Please design the strip that the conveyor's slat chain slides on. One lies along each side of a 2 m frame; we need 600 a year, all alike.

Datum: middle of the frame's length, outer face of the side plate, top of its flange. The flange is 45 mm wide out to 860 mm each way, then 16 mm wide to 997. It has 4.5 mm holes at ±164, ±492 and ±820, 32 mm in, and at ±968, 10 mm in. The slats' underside runs 5 mm above the flange. The slats' edge is 19.2 mm in, and the hinges below them start 49 mm in. Beyond about 900 mm the chain dips round its wheels. At one end a spacer begins at 983.

Each strip carries about 90 N at 10 m/min, dry. The frame is steel, the room 10 to 35 °C, and nothing may stand up into the slats.

The chain runs dry, so I want a plastic that slides and wears well without grease: UHMW-PE, routed from 5 mm sheet, which is the height the slats ask for.

Over the middle 1720 mm the strip is 48 wide. That supports the slats as far in as possible and leaves 1 mm to the hinges. Beyond that it narrows to 16, so the chain passes with 3.2 mm to spare as it dips. The corners there are rounded 6. Overall it is 1956 long, which leaves 5 mm before the spacer.

At one of the wide part's ends the slats come on from their wheel with no height to spare, and one that hangs a little low would catch on a square edge. So both ends at 860 have a lead-in on top, from 17 to 48 mm in, sloping down 2 mm over the last 20 mm. It starts 2.2 mm outside the slats' edge. The slope runs on through the rounded inner corner, which reaches 0.7 mm past 860 under that edge.

Growth decides the fixing. UHMW-PE grows about 0.18 mm per metre and kelvin more than steel. One round hole, at 164, anchors the strip, and the other seven are slots. The farthest is 1132 mm away and moves 3.1 mm for 15 K. The slots give a countersunk M4 screw 4 mm each way. Over the room's full 25 K that farthest slot would move 5.1 mm, so the strip is fitted at 16 to 29 °C, with the screws in the middle of their slots. These screws are drawn up only snug, with lock nuts or thread lock, so that the strip can slide. All are countersunk to 10 mm, so the heads sit below the surface.

The countersinks at ±968 set the strip's length. With their slots they reach out to 977, so at 1952 long they would run 1 mm out through the strip's ends. At 1956 there is 1 mm of plastic beyond them, and 5 mm before the spacer.

The model, in OpenSCAD:

```openscad
// Wear strip.

$fn = 96;

CONVEYOR_L = 2000;
FRAME_Y = 70;  // outer faces of the side plates
LEDGE_W = 16;
TRACK_L = 1720;
STRIP_T = 5;
// slots let the plastic strips grow with heat
STRIP_GROWTH = 8;
STRIP_HOLE = 5;
STRIP_SINK = 10;
DEAD_SCREW_XS = [968, 988];
LEDGE_SCREW_Y = 60;
TRACK_SCREWS = [for (x = [-820:328:820]) [x, 38]];
STRIP_INSET = 22;  // leaves 1 mm of plastic beyond the end countersinks
HINGE_W = 42;
SIDES = [-1, 1];
STRIP_SCREWS = concat(TRACK_SCREWS, [for (end = SIDES) [end * DEAD_SCREW_XS[0], LEDGE_SCREW_Y]]);
STRIP_ANCHOR = TRACK_SCREWS[3];  // the one round hole
FILLET_R = 6;
// lead-in for the slats, on top of the wide part's ends
LEAD_L = 20;
LEAD_DROP = 2;
LEAD_Y = 17;  // the slats' edge is 19.2 in
eps = 0.01;

module outline() {
    track_w = FRAME_Y - HINGE_W / 2 - 1;
    strip_l = CONVEYOR_L - 2 * STRIP_INSET;

    // fillet the inner corners
    offset(r = -FILLET_R) offset(delta = FILLET_R) {
        translate([-strip_l / 2, 0])
            square([strip_l, LEDGE_W]);
        // fillet the outer corners of the track
        offset(r = FILLET_R) offset(delta = -FILLET_R)
            translate([-TRACK_L / 2, 0])
                square([TRACK_L, track_w]);
    }
}

// Stretches its child along x into a slot
module slot(growth) {
    hull()
        for (side = SIDES)
            translate([side * growth / 2, 0, 0])
                children();
}

module countersunk_slot(growth) {
    sink_depth = (STRIP_SINK - STRIP_HOLE) / 2;

    slot(growth)
        translate([0, 0, -eps])
            cylinder(d = STRIP_HOLE, h = STRIP_T + 2 * eps);
    slot(growth)
        translate([0, 0, STRIP_T - sink_depth])
            cylinder(r1 = STRIP_HOLE / 2, r2 = STRIP_SINK / 2 + eps, h = sink_depth + eps);
}

// The slope runs on past the wide part's end, through the inner corner's fillet
module lead_in(side) {
    translate([side * TRACK_L / 2, FRAME_Y, STRIP_T])
        rotate([90, 0, 0])
            linear_extrude(FRAME_Y - LEAD_Y)
                polygon([[-2 * side * LEAD_L, LEAD_DROP], [side * LEAD_L, LEAD_DROP], [side * LEAD_L, -2 * LEAD_DROP]]);
}

// The outer edge lies on y = 0.
module wear_strip() {
    difference() {
        linear_extrude(STRIP_T)
            outline();
        for (screw = STRIP_SCREWS)
            translate([screw[0], FRAME_Y - screw[1], 0])
                countersunk_slot(screw == STRIP_ANCHOR ? 0 : STRIP_GROWTH);
        for (side = SIDES)
            lead_in(side);
    }
}

wear_strip();
```
